Two half shells close round a robot's forearm, and this is the outer half; the same piece serves both arms. Depths count from the output face of the drive that turns the forearm, towards the hand. On the axis stands a flat metal spine, 10 mm thick, with Ø3.4 cross holes at 31 and 147 mm. Actuators beside it reach about 30 mm from the axis, on the diagonals. The elbow's cover ends 1 mm before the output face, and the forearm turns 90° each way under it. Front and back of the forearm each show a dark panel, centred on the joint between the halves, 42 mm wide, narrowing to 40 mm, and 2.5 mm thick, from 24 mm to near the wrist. Hands will touch and grip the arm. 40 a year.

Both halves clamp the spine between them, so that the arm can be gripped without loading the actuators. That sets the size of the wrist end. The ledges under the dark panels come closest to the actuators at 143 mm, where their cases end. With a wrist end 2 mm smaller all round, the ledges would clear them by only 0.3 mm, and sintering can stray by as much. Here they clear them by just over 1.5 mm, so after sintering 1.2 mm is left for the wall to give under a hand. The other half and the panels continue this skin, so I ask their designer for the same wrist end: 34 and 31 mm in the skin's first row. I sinter this half in PA12, 2.5 mm thick, and paint it white.

It starts 1 mm below the output face, which leaves 2 mm to the elbow's cover, and ends at 156 mm. Towards the wrist the radius shrinks from 39 mm to about 34 mm at the side and 31 mm at front and back.

Posts run from the wall to the spine at both cross holes. At 31 mm the post holds a brass insert; at 147 mm it takes a screw from outside. The other half has them the other way round, so each side shows only one screw head.

The dark panels lie in recesses 2.2 mm deep, on a ledge 1.2 mm thick. The ledge is open in the middle, which saves weight. Each panel bridges the 0.6 mm seam.

CAD program (CadQuery, mm):

```python
"""Outer forearm cover.

z = 0 is the output face of the drive, and the hand lies towards -z, so a depth of 31 mm is z = -31. The spine's middle lies on x = 0, and +x points outward.
"""

import math
import cadquery as cq

CLEAR = {2: 2.4, 2.5: 2.9, 3: 3.4, 4: 4.5, 5: 5.5, 6: 6.6}  # clearance holes
FOREARM = 275
TWIST_L = 44
FOREARM_FACE = 50
SPINE_T = 10
SPINE_FIX = (34, 150)
FLANGE_T = 7
TWIST_FACE = FOREARM_FACE + TWIST_L
SPINE = FOREARM - TWIST_FACE - FLANGE_T
INSERT_D, INSERT_L = 4, 4
WALL = 2.5
BOND = 0.2  # glue line between two layers
SEAM = 0.3  # half the gap between two shells
FIT, FLANGE = 0.25, 2.5  # an inlay's gap all round in its slot, and the flange by which it is bonded
SCRIBE = (1, 0.6)  # width and depth of a panel line
FAR = 400
POST_D = 9
POST_FLOOR = 3

FOREARM_SKIN = [  # z, x0, x1, y0, y1, front power, back power
    (-162, -34, 34, -31, 31, 2.6, 2.6),
    (-100, -35, 35, -34, 34, 2.5, 2.5),
    (-50, -38, 38, -38, 38, 2.3, 2.3),
    (3, -39, 39, -39, 39, 2.1, 2.1),
]  # at the wrist it is wide enough for the panels' ledges to clear the actuators
SKIN_STEP, SKIN_POINTS = 40, 8
FOREARM_END, FOREARM_INSET, FOREARM_LINE = -156, (21, -24), 11
FOREARM_SPOTS = [y - SPINE - FLANGE_T for y in SPINE_FIX]


def even_rows(rows, step):
    """Rows at even steps, on curves that pass through the given ones and never overshoot them."""
    runs = [math.hypot(b[0] - a[0], sum(abs(v - u) for u, v in zip(a[1:5], b[1:5])) / 4) for a, b in zip(rows, rows[1:])]
    rates = [[(v - u) / h for u, v in zip(a, b)] for a, b, h in zip(rows, rows[1:], runs)]
    slopes = [rates[0], *([2 * p * q / (p + q) if p * q > 0 else 0 for p, q in zip(a, b)] for a, b in zip(rates, rates[1:])), rates[-1]]
    starts = [sum(runs[:k]) for k in range(len(runs) + 1)]
    count, out = max(round(starts[-1] / step), 3), []
    for i in range(count + 1):
        spot = i * starts[-1] / count
        k = min(sum(start <= spot for start in starts) - 1, len(runs) - 1)
        t, h = (spot - starts[k]) / runs[k], runs[k]
        out.append([(1 + 2 * t) * (1 - t) ** 2 * a + t * (1 - t) ** 2 * h * p + t * t * (3 - 2 * t) * b + t * t * (t - 1) * h * q
                    for a, b, p, q in zip(rows[k], rows[k + 1], slopes[k], slopes[k + 1])])
    return out


def inset_rows(inset):
    """The rows of the surface that lies inset under the skin; it runs a little past the skin's open ends."""
    rows = even_rows(FOREARM_SKIN, SKIN_STEP)
    out, last = [], len(rows) - 1
    for k, row in enumerate(rows):
        below, above = rows[max(k - 1, 0)], rows[min(k + 1, last)]
        flares = [s * (above[i] - below[i]) / (above[0] - below[0]) for i, s in zip(range(1, 5), (-1, 1, -1, 1))]
        rise = inset * math.sin(math.atan(sum(flares) / 4))
        if k in (0, last):
            rise = inset * (0.2 if k else -0.2)
        edges = [row[i] + s * (flare * rise - inset * math.hypot(1, flare)) for i, s, flare in zip(range(1, 5), (-1, 1, -1, 1), flares)]
        out.append((row[0] + rise, *edges, *row[5:]))
    return out


def oval_point(row, angle):
    z, x0, x1, y0, y1, front_power, back_power = row
    across, ahead = math.sin(angle), math.cos(angle)
    power = front_power if ahead > 0 else back_power
    reach = (abs(across) ** power + abs(ahead) ** power) ** (-1 / power)
    return cq.Vector((x0 + x1 + (x1 - x0) * reach * across) / 2, (y0 + y1 - (y1 - y0) * reach * ahead) / 2, z)


def oval_section(row):
    count = 4 * SKIN_POINTS
    spots = [oval_point(row, math.pi * (2 * k / count - 1) + 0.1) for k in range(count)]
    return cq.Wire.assembleEdges([cq.Edge.makeSpline(spots, periodic=True, parameters=list(range(count + 1)))])


def body(inset=0):
    return cq.Workplane(obj=cq.Solid.makeLoft([oval_section(row) for row in inset_rows(inset)]))


def layer(outer=0, inner=WALL):
    return body(outer).cut(body(inner))


def peg(diameter, at, length=FAR / 2):
    return cq.Workplane("YZ", origin=at).circle(diameter / 2).extrude(length)


def forearm_inset(s, grow=0):
    half, top = FOREARM_INSET
    return (
        cq.Workplane("XZ")
        .polyline([(-half, top), (3 - half, -FAR), (half - 3, -FAR), (half, top)])
        .close()
        .offset2D(grow, "intersection")
        .extrude(-s * FAR)
        .edges("|Y")
        .fillet(4 + grow)
    )


upper, lower = sorted(FOREARM_SPOTS, reverse=True)

cover = layer()
for t in (1, -1):
    cover = cover.union(layer(1, 3.4).intersect(forearm_inset(t, FLANGE)))
cover = cover.intersect(
    cq.Workplane(origin=(SEAM, 0, FOREARM_END)).box(FAR, 2 * FAR, -1 - FOREARM_END, centered=(False, True, False))
)
for t in (1, -1):
    cover = cover.cut(forearm_inset(t, -FLANGE)).cut(forearm_inset(t, FIT).cut(body(2 + BOND)))

# Panel lines
for y in (FOREARM_LINE, -FOREARM_LINE):
    line = cq.Workplane(origin=(0, y, FOREARM_INSET[1])).rect(2 * FAR, SCRIBE[0]).extrude(-FAR)
    cover = cover.cut(line.cut(body(SCRIBE[1])))

# Post from the frame out to the wall, with a hole for a brass insert
at = (SPINE_T / 2, 0, upper)
cover = cover.union(peg(POST_D, at).intersect(body(1))).cut(peg(INSERT_D, at, INSERT_L + 2))

# Post from the frame out to the wall, for a screw that goes in from outside
at = (SPINE_T / 2, 0, lower)
cover = (
    cover.union(peg(POST_D, at).intersect(body(1)))
    .cut(peg(CLEAR[3], at, POST_FLOOR))
    .cut(peg(6.2, (SPINE_T / 2 + POST_FLOOR, 0, lower)))
)

result = cover
```
